This is the last member of a gripper's finger, the one that holds the work. Datum: the link pin's axis; x points away from the work, y toward the finger's end, and z = 0 is the middle plane.
- Link pin at (0, 0): 5 mm, turning in two plain bushes, 6 mm outside and 7 mm long. Its links run 14.2 mm either side of the middle plane.
- Outer finger at (17.9, -6.5): 21.6 mm wide, with a round end of 5.5 mm radius. It swings on a 5 mm pin, 28 mm long, which is fixed in the fingertip. As the fingertip curls round the work, the finger swings toward the link pin, until its flank stops against the fingertip at (5, -8.3).
- Rubber pad: 18 x 22 x 2 mm. Its working face lies at x = -7.6, from y = 24 to 42, and nothing may stand beyond y = 42.
- Load: 235 N along x, anywhere on the pad. The outer finger's pin then carries 720 N.
- Hands come near it. 6,000 a year.

The part is a blade for the pad, with a fork behind it for the outer finger. It is milled from 7075-T6, tumbled and hard anodised.

The pad's working face and thickness put the blade's front at x = -5.6, flat from the link pin to the end. The blade is 28 mm wide and tapers from 9 mm at its foot to 7 mm at the end. With 235 N at the far edge of the pad, the foot sees 235 x 29 = 6,800 N mm, or 18 MPa.

Behind x = 5 a slot 22 mm wide takes the outer finger with 0.2 mm of play each side. The lower edge of its floor is the stop for the curl, so a shallower slot would end the curl early. That leaves two cheeks of 3 mm. Each carries half of the 720 N, a bearing pressure of 24 MPa on the pin, which presses into 4.98 mm holes and ends flush.

The link pin's hole is 6 mm right through, so the two bushes press in from the sides. Between it and the front face 2.6 mm remain. Outer corners are rounded to 5 mm, and the back of the tip to 3 mm.

The part in CadQuery (millimetres):

```python
"""Fingertip."""

import cadquery as cq

SLAB_W = 28
KNUCKLE_AT, LINK_AT = (30.6, 66), (12.7, 72.5)
FINGER_FORK = 22
PIVOT_D = 5
TIGHT = 0.02
PIVOT_BUSH_D = 6
TIP_L, TIP_BACK, TIP_T, TIP_FORK = 42, 5.6, 7, 5
TIP_EYE = (KNUCKLE_AT[0] - LINK_AT[0], KNUCKLE_AT[1] - LINK_AT[1])


def fingertip_blank():
    x, y = TIP_EYE
    return (
        cq.Workplane("XY")
        .polyline([
            (-TIP_BACK, -4.5),
            (x + 6, y - 8.5),
            (x + 6, y + 4),
            (TIP_T - TIP_BACK + 2, 13),
            (TIP_T - TIP_BACK, TIP_L),
            (-TIP_BACK, TIP_L),
        ])
        .close()
        .extrude(SLAB_W / 2, both=True)
        .edges("|Z and (not >Y)")
        .fillet(5)
        .edges("|Z").edges(">Y").edges(">X")
        .fillet(3)
    )


fork = (
    cq.Workplane("XY", origin=(TIP_FORK, 0, 0))
    .box(TIP_L, TIP_L, FINGER_FORK, centered=(False, True, True))
)

tip = (
    fingertip_blank()
    .cut(fork)
    .copyWorkplane(cq.Workplane("XY", origin=(0, 0, SLAB_W / 2)))
    .pushPoints([(0, 0)])
    .hole(PIVOT_BUSH_D)
    .pushPoints([TIP_EYE])
    .hole(PIVOT_D - TIGHT)
)

result = tip
```
